A robot's rear lidar looks out through a slot round its base, and this piece closes the slot above and behind the sensor, 2,000 a year. Coordinates are x across, y rearward from the robot's middle, z from the floor: the lidar's 40 mm head stands at (0, 217), tops out at z = 177 and must see 225°; the slot's floor is at z = 149.4; a steel deck's underside at z = 189 offers 3.5 mm screws at (±85, 165) and (±172, 135). The body shell's visible edge at z = 188.6 follows a superellipse of exponent 2.55, 237 half width and 256 reach, whose sides lean in by 1° toward the rear, and the slot ends at y = 80 in half circles of 23.5 mm radius about z = 164.5. A main switch with a 16 mm barrel must be reachable in the slot near (148, 154).

To leave the lidar its 225°, the back wall runs as a shallow V whose point is just behind the sensor, and it falls away to both sides. Ceiling and wall are one ABS moulding, so no seam shows between them. The ceiling is 2.5 mm thick with its underside at 179.6, which leaves 2.6 mm over the lidar.

It is pulled vertically. The wall therefore tapers from 2.6 mm at the top to 1.9 mm at its foot, and ends 0.2 mm above the slot's floor. Toward the outside a bevelled lip starts 0.6 mm below the shell's edge, runs 9 mm inward and 8 mm down, and curls round into the half-round ends. Its edge is blunted to 0.5 mm, since a feather edge would not fill.

Four posts reach up to the deck and take the screws from above. The tool is fed in the middle, and the sprue is drilled out above the lidar, out of sight. The 16.5 mm switch hole is drilled too, because it lies across the pull.

The model, in CadQuery:

```python
"""Rear slot ceiling."""

import math
import cadquery as cq

SIDES = (-1, 1)
UP = cq.Vector(0, 0, 1)
DOWN = cq.Vector(0, 0, -1)
WALL = 2.5  # thickness of the ceiling and its lip
CORNER_R = WALL / 2
EDGE_LAND = 0.6
DRAFT = 1
BOSS_D = 7
PILOT_D = 2.8
BOSS_DRAFT = 0.6
FULLNESS = 2.55
SKIRT_TOP = 141
BODY_Z = 188
BODY_ROWS = ((185, 237, 256), (260, 235, 255), (360, 230, 254), (450, 218, 253), (560, 201, 251), (640, 185, 250), (680, 168, 248), (700, 146, 245), (712, 120, 240), (720, 96, 233), (726, 72, 223))
SPRUE_HOLE = 8
BUTTON_D = 16
SLOT_Z, SLOT_HALF, SLOT_LIP, SLOT_END = (SKIRT_TOP + BODY_Z) / 2, 15.5, 9, 80
SLOT_BACK = ((30, 194), (185, 140), (206, 100), (206, 63))  # the back wall in plan: it shuts the slot's round ends, and leaves the lidar 225 degrees
SLOT_POSTS = ((85, 165), (172, 135))
SLOT_POST_Z = 174
LIDAR_Y = 199
LIDAR_OUT = 18
LIDAR_AXIS = LIDAR_Y + LIDAR_OUT
MAIN_SWITCH_AT = 0.76  # along the rear slot's long wall
DECK_Z = 189


def eased(rows, places, at):
    """The row at a place, on curves that pass through the given rows and never overshoot them."""
    k = min(max(sum(place <= at for place in places) - 1, 0), len(rows) - 2)
    rate = lambda i: [(b - a) / (places[i + 1] - places[i]) for a, b in zip(rows[i], rows[i + 1])]
    slope = lambda i: [2 * p * q / (p + q) if p * q > 0 else 0 for p, q in zip(rate(max(i - 1, 0)), rate(min(i, len(rows) - 2)))]
    h = places[k + 1] - places[k]
    t = (at - places[k]) / h
    return [a + (b - a) * t * t * (3 - 2 * t) + h * t * (1 - t) * (p * (1 - t) - q * t) for a, b, p, q in zip(rows[k], rows[k + 1], slope(k), slope(k + 1))]


def row_at(rows, at):
    return eased(rows, [row[0] for row in rows], at)[1:]


def even(rows, count):
    """So many rows at even steps: a loft through uneven sections bulges."""
    places = [0]
    for a, b in zip(rows, rows[1:]):
        places.append(places[-1] + math.dist(a, b))
    return [eased(rows, places, places[-1] * k / (count - 1)) for k in range(count)]


def arch(half, reach, fullness, count=12, lean=0.0):
    """Points at even steps along half a superellipse from (half, 0) over (0, reach) to (-half, 0); its ends lean in by that many degrees."""
    fine = []
    for k in range(201):
        across, out = math.cos(k * math.pi / 400) * (k < 200), math.sin(k * math.pi / 400)
        ray = (across**fullness + out**fullness) ** (-1 / fullness)
        fine.append(((half - math.tan(math.radians(lean)) * reach * out * ray) * across * ray, reach * out * ray))
    quarter = even(fine, count + 1)
    return [*map(tuple, quarter), *((-x, y) for x, y in quarter[-2::-1])]


def mirrored(points):
    """An outline from its right half."""
    return [*points, *((-x, y) for x, y in points[::-1] if x)]


def pin(at, way, d, length, draft=0.0):
    """A round pin from a point along a way; it widens by the draft."""
    at = cq.Vector(at)
    if draft:
        return cq.Solid.makeCone(d / 2, d / 2 + length * math.tan(math.radians(draft)), length, at, way)
    return cq.Solid.makeCylinder(d / 2, length, at, way)


def both_sides(spots):
    return [(s * x, y) for s in SIDES for x, y in spots]


def strip(line, t, radius):
    """The outline of a strip of thickness t along a middle line, with inside bend radii."""
    line, flanks = [cq.Vector(*p) for p in line], []
    ways = [(b - a).normalized() for a, b in zip(line, line[1:])]
    for side in SIDES:
        out = [UP.cross(way) * (side * t / 2) for way in ways]
        edges, start = [], line[0] + out[0]
        for k, corner in enumerate(line[1:-1]):
            back = (radius + t / 2) * math.tan(math.acos(ways[k].dot(ways[k + 1])) / 2)
            first, last = corner - ways[k] * back + out[k], corner + ways[k + 1] * back + out[k + 1]
            edges += [cq.Edge.makeLine(start, first), cq.Edge.makeTangentArc(first, ways[k], last)]
            start = last
        flanks.append([*edges, cq.Edge.makeLine(start, line[-1] + out[-1])])
    near = cq.Edge.makeLine(flanks[0][0].startPoint(), flanks[1][0].startPoint())
    far = cq.Edge.makeLine(flanks[0][-1].endPoint(), flanks[1][-1].endPoint())
    return cq.Wire.assembleEdges([*flanks[0], far, *flanks[1][::-1], near])


def half_width(y, z):
    half, reach = row_at(BODY_ROWS, z)
    return (half - math.tan(math.radians(DRAFT)) * abs(y)) * max(1 - abs(y / reach) ** FULLNESS, 0) ** (1 / FULLNESS)


def slot_lip():
    """The bevelled lip of the slot's ceiling, which turns down into the slot's round ends; and the edge of the plate behind it."""
    radius = BODY_Z - SLOT_Z
    start = (half_width(SLOT_END, BODY_Z), SLOT_END)
    rim = [p for p in arch(*row_at(BODY_ROWS, BODY_Z), FULLNESS, 40, DRAFT) if p[1] > SLOT_END + 5]
    path = [cq.Vector(x, y, BODY_Z) for x, y in even([start, *rim, (-start[0], SLOT_END)], 33)]

    def section(p, up, inward):
        q = p + up * (radius - SLOT_HALF) + inward * SLOT_LIP
        land = [p + inward * (EDGE_LAND - 0.05), p + (q - p) * (EDGE_LAND / (q - p).dot(inward))]
        knee, heel = q + inward - up * WALL, p + inward * 3.6
        blend = cq.Edge.makeBezier([knee + inward * CORNER_R, knee, knee + (heel - knee).normalized() * CORNER_R])
        corners = [blend.endPoint(), heel, *land, q, q + inward * 13, q + inward * 12.8 - up * WALL, blend.startPoint()]
        return cq.Wire.assembleEdges([*(cq.Edge.makeLine(a, b) for a, b in zip(corners, corners[1:])), blend]), q + inward * 9

    def bend(side):
        wires = []
        for k in range(5):
            a = math.radians(k * 88.5 / 4)
            up = cq.Vector(0, math.sin(a), -math.cos(a))
            p = cq.Vector(0, SLOT_END, SLOT_Z) - up * radius
            wires.append(section(p + cq.Vector(side * half_width(p.y, BODY_Z), 0, 0), up, cq.Vector(-side, 0, 0))[0])
        return wires

    middle = []
    for k, p in enumerate(path):
        if k in (0, len(path) - 1):
            inward = cq.Vector(-math.copysign(1, p.x), 0, 0)
        else:
            inward = UP.cross(path[k + 1] - path[k - 1]).normalized()
        middle.append(section(p, DOWN, inward))
    runs = [bend(1), [wire for wire, _ in middle], bend(-1)]
    # the three runs share their end sections, so only the outermost ones are capped
    faces = [face for run in runs for face in cq.Solid.makeLoft(run).Faces() if face.geomType() != "PLANE"]
    caps = [cq.Face.makeFromWires(run[-1]) for run in (runs[0], runs[2])]
    return cq.Solid.makeSolid(cq.Shell.makeShell([*faces, *caps])), [(p.x, p.y) for _, p in middle]


def slot_plate(edge, low):
    """Ceiling of the slot, from its lip to behind the back wall."""
    (x0, y0), (x1, y1) = SLOT_BACK[:2]
    back = [(x0, y0 - 16), (x1 - 16, y1 - 14), (196, SLOT_END + 0.5)]
    front = [(x, max(abs(y), SLOT_END + 0.5)) for x, y in edge]
    corners = [(-x, y) for x, y in back[::-1]] + back
    return (
        cq.Workplane("XY", origin=(0, 0, low))
        .spline(front, parameters=list(range(len(front))))
        .polyline(corners, includeCurrent=True)
        .close()
        .extrude(WALL)
    )


lip, edge = slot_lip()
under, foot = SLOT_Z + SLOT_HALF - 0.4, SLOT_Z - SLOT_HALF + 0.6
line = mirrored(SLOT_BACK[::-1])
wall = cq.Solid.makeLoft([strip(line, t, 20 - t / 2).translate(cq.Vector(0, 0, z)) for z, t in ((foot, 1.9), (under + WALL, 2.6))], True)


def is_root(e):
    """Whether an edge lies where the wall meets the underside of the plate."""
    level = all(abs(e.positionAt(u).z - under) < 0.01 for u in (0, 0.3, 0.6, 1))
    return level and wall.distance(cq.Vertex.makeVertex(*e.positionAt(0.5).toTuple())) < 0.01


ceiling = (
    cq.Workplane(obj=wall)
    .union(slot_plate(edge, under))
    .edges()
    .filter(is_root)
    .fillet(CORNER_R)
    .union(cq.Workplane(obj=lip))
)

for x, y in both_sides(SLOT_POSTS):
    ceiling = (
        ceiling.union(cq.Workplane(obj=pin((x, y, SLOT_POST_Z), UP, BOSS_D, under + 1 - SLOT_POST_Z, BOSS_DRAFT)))
        .union(cq.Workplane(obj=pin((x, y, DECK_Z), DOWN, BOSS_D, DECK_Z - under - 2, BOSS_DRAFT)))
        .cut(cq.Workplane(obj=pin((x, y, DECK_Z), DOWN, PILOT_D, DECK_Z - SLOT_POST_Z + 1, -BOSS_DRAFT)))
    )

ceiling = ceiling.cut(cq.Workplane(obj=pin((0, LIDAR_AXIS, under - 1), UP, SPRUE_HOLE, 5)))

# main switch
a, b = (cq.Vector(*p, SLOT_Z) for p in SLOT_BACK[:2])
out = UP.cross(b - a).normalized()
switch = a + (b - a) * MAIN_SWITCH_AT + out * 1.2
ceiling = ceiling.cut(cq.Workplane(obj=pin(switch + out, out * -1, BUTTON_D + 0.5, 5)))

result = ceiling
```
